An 11 kg battery stands in a metal well under a patrol robot and needs something soft beneath it. Take the middle of the well's floor as datum.

1. The battery's underside is flat, 200 mm wide and 168 mm long, centred on the datum.
2. The floor is flat and 206 mm wide between its walls. A 6 mm drain hole at the datum must stay open, and water must be able to reach it from all sides.
3. Straps press the battery down along two lines, 60 mm left and right of the datum.
4. Bumps triple the battery's weight for a moment.
5. The battery is lifted out and put back from above, and nothing may move with it.
6. Damp, 0 to 40 °C, for years.
7. 100 robots a year.

Two strips do this better than one sheet, which would cover the drain and hold water under the battery. Each strip lies under a strap, so the clamping force runs straight down through it.

The material is 3 mm EPDM, which stands damp and ageing. Cut from sheet by laser, it needs no mould.

A strip is 26 × 154 mm, and ends 7 mm inside the battery's edge at both ends. The two together give 8,000 mm². Three times the battery's weight, 324 N, presses on them with only 0.04 MPa, so they stay springy.

Between them 94 mm of floor stays free round the drain, with 3 mm of height for water to run. Corners of 2 mm radius are less likely to lift once the strip is glued down.

The model, in CadQuery:

```python
"""Battery pad. The origin is the middle of one strip's underside; the two strips lie on the floor with their middles 60 mm left and right of the datum."""

import cadquery as cq

battery_size = (200, 168, 222)

size = (26, battery_size[1] - 14)
height = 3
r = 2

result = (
    cq.Workplane("XY")
    .rect(size[0], size[1])
    .extrude(height)
    .edges("|Z")
    .fillet(r)
)
```
